Two side lamps on a sewer crawler need a common crossbar behind the camera's pan box. We build five crawlers a year.

Measure from the middle of the bar's top face, which is level with the top of the pan box. Each lamp bracket stands on the bar and swivels on a vertical M8 stud, 225 mm to either side; a hand knob below clamps it through the bar. A 124 mm wide mounting plate, central, is welded on top and reaches forward onto the box. The box's rear wall is 21 mm ahead of the bar's centreline. When the lift is down, guard rails pass 30 mm below the bar's top face. Allow a 200 N knock at either swivel. Sewage splashes everywhere.

With 30 mm above the guard rails and 21 mm to the pan box, the room suggests a flat section. I use 40 × 25 mm rectangular tube with a 2 mm wall, laid flat: it clears the rails by 5 mm and the box by 1. Stood on edge it would hit the rails.

A knock of 200 N, 163 mm outside the mounting plate, gives 32.6 N m. On about 1,870 mm³ that is 17 MPa, so the thin wall is ample.

The bar is 304, to weld to its plate and resist sewage. It is simply sawn to 480 mm and drilled 9 mm right through at both swivels. The knobs would squeeze a bare tube, so its 21 mm inner height leaves room for a spacer sleeve around each stud.

The part in CadQuery (millimetres):

```python
"""Lamp bar. The origin is the tube's centre, 12.5 mm below the middle of its top face; Z is up."""

import cadquery as cq

CLEAR = {3: 3.4, 4: 4.5, 5: 5.5, 6: 6.6, 8: 9, 10: 11, 12: 13.5}
LAMP_BAR = (40, 25, 240)
SWIVEL_X = 225

w, h, half = LAMP_BAR
bore = cq.Workplane("XY").box(2 * half, w - 4, h - 4).edges("|X").fillet(1)

result = (
    cq.Workplane("XY")
    .box(2 * half, w, h)
    .edges("|X")
    .fillet(3)
    .cut(bore)
    .faces(">Z")
    .workplane(origin=(0, 0, 0))
    .pushPoints([(SWIVEL_X, 0), (-SWIVEL_X, 0)])
    .hole(CLEAR[8])
)
```
